This is the lower long member on each side of a deep-sea lander's frame; four are needed a year.

It spans two posts 550 mm apart. Measured from the front post's axis:

- At both ends it enters a corner fitting with a 32.1 mm bore, whose stops lie 22 mm and 528 mm along.
- At 333 mm a sleeve round the rail carries one end of a cross bar, with 150 N. It must neither slide nor turn.
- At 411 mm a second sleeve carries half of the battery, 85 N.

Both loads double when the lifting rope snatches. The rail works in sea water down to 600 bar and dries on a hot deck between dives. Its wall must not have to resist the depth's pressure, and it must drain on deck. Every kilogram counts, as the whole lander may weigh no more than 75 kg.

A closed tube would have to resist 600 bar, so this one floods through a 5 mm hole in its underside, 110 mm from the front post's axis. The air leaves through a second 5 mm hole in the top wall, straight above the first, as water comes in, so the pressure stays equal on both sides and the tube only has to bend.

On deck the upper hole lets air in while up to 0.28 l of water runs out of the lower one. With the lower hole alone, the rail couldn't be relied on to drain. With both ends glued into their fittings and the rivet in place, air could only enter through that same 5 mm hole, which is too small for air to bubble up while water runs out. Both holes lie where the rail bends far less than at the cross bar.

Taken as resting freely on the posts, the two loads give 27 N m at the cross bar, or 54 in a snatch. A tube of 31.75 mm with a 2.5 mm wall has a section modulus of 1,560 mm³, or about 1,400 at the rivet hole, so the stress is 39 MPa. At the pair of 5 mm holes, 18 N m in a snatch on about 1,220 mm³ gives 15 MPa. G10 glass-epoxy bears about 300 in bending. It weighs under a quarter of what steel does for the same volume, and doesn't corrode.

The tube is stock, sawn to 506 mm so that it reaches both stops. Its outside leaves just under 0.2 mm all round in the fittings for adhesive. The only other hole is 4.1 mm, drilled from above at 333 mm for a rivet that keeps the cross bar's sleeve from moving.

The model, in build123d:

```python
"""Low side rail."""

from typing import NamedTuple
from build123d import *

INCH = 25.4
UP = (0, 0, 1)
DOWN = (0, 0, -1)
HANGING = (Align.CENTER, Align.CENTER, Align.MAX)


class Bore(NamedTuple):
    """A drilled hole, with its thread, countersink or counterbore."""
    d: float
    depth: float
    tap: float = 0
    tap_depth: float = 0
    pitch: float = 0
    sink: float = 0
    seat: float = 0
    seat_depth: float = 0
    reamed: bool = False


def frame(at, z=UP, x=None):
    return Plane(origin=at, z_dir=z, x_dir=x).location


FRAME_X = 550
TUBE_D, TUBE_WALL = 1.25 * INCH, 2.5
TUBE_R = TUBE_D / 2
TUBE_STOP = 22
RIVET_HOLE = 4.1
FLOOD_D = 5
FLOOD_AT = 110
COLUMN_FACE = 314
BAR_W = 1.5 * INCH
CROSS_BAR_X = COLUMN_FACE + BAR_W / 2
RIVET = Bore(RIVET_HOLE, 6)
FLOOD = Bore(FLOOD_D, 6)
LOW_END_RAIL_HOLES = [((FLOOD_AT, 0, -TUBE_R), UP, FLOOD)]
LOW_SIDE_RAIL_HOLES = [*LOW_END_RAIL_HOLES, ((FLOOD_AT, 0, TUBE_R), DOWN, FLOOD),  # the upper hole lets air in, so that the tube drains
                       ((CROSS_BAR_X, 0, TUBE_R), DOWN, RIVET)]


def drill(holes):
    """Cuts holes into the part that is being built; threads stand at their major diameter."""
    for at, along, bore in holes:
        with Locations(frame(at, -Vector(along))):
            for d, depth in ((bore.d, bore.depth), (bore.tap, bore.tap_depth), (bore.seat, bore.seat_depth)):
                if d:
                    Cylinder(d / 2, depth, align=HANGING, mode=Mode.SUBTRACT)
            if bore.sink:
                Cone(0, bore.sink / 2, bore.sink / 2, align=HANGING, mode=Mode.SUBTRACT)


plane = Plane.YZ
start = TUBE_STOP
end = FRAME_X - TUBE_STOP
holes = LOW_SIDE_RAIL_HOLES

with BuildPart() as tube:
    with BuildSketch(plane.offset(start)):
        Circle(TUBE_R)
        Circle(TUBE_R - TUBE_WALL, mode=Mode.SUBTRACT)
    extrude(amount=end - start)
    drill(holes)

result = tube.part
```
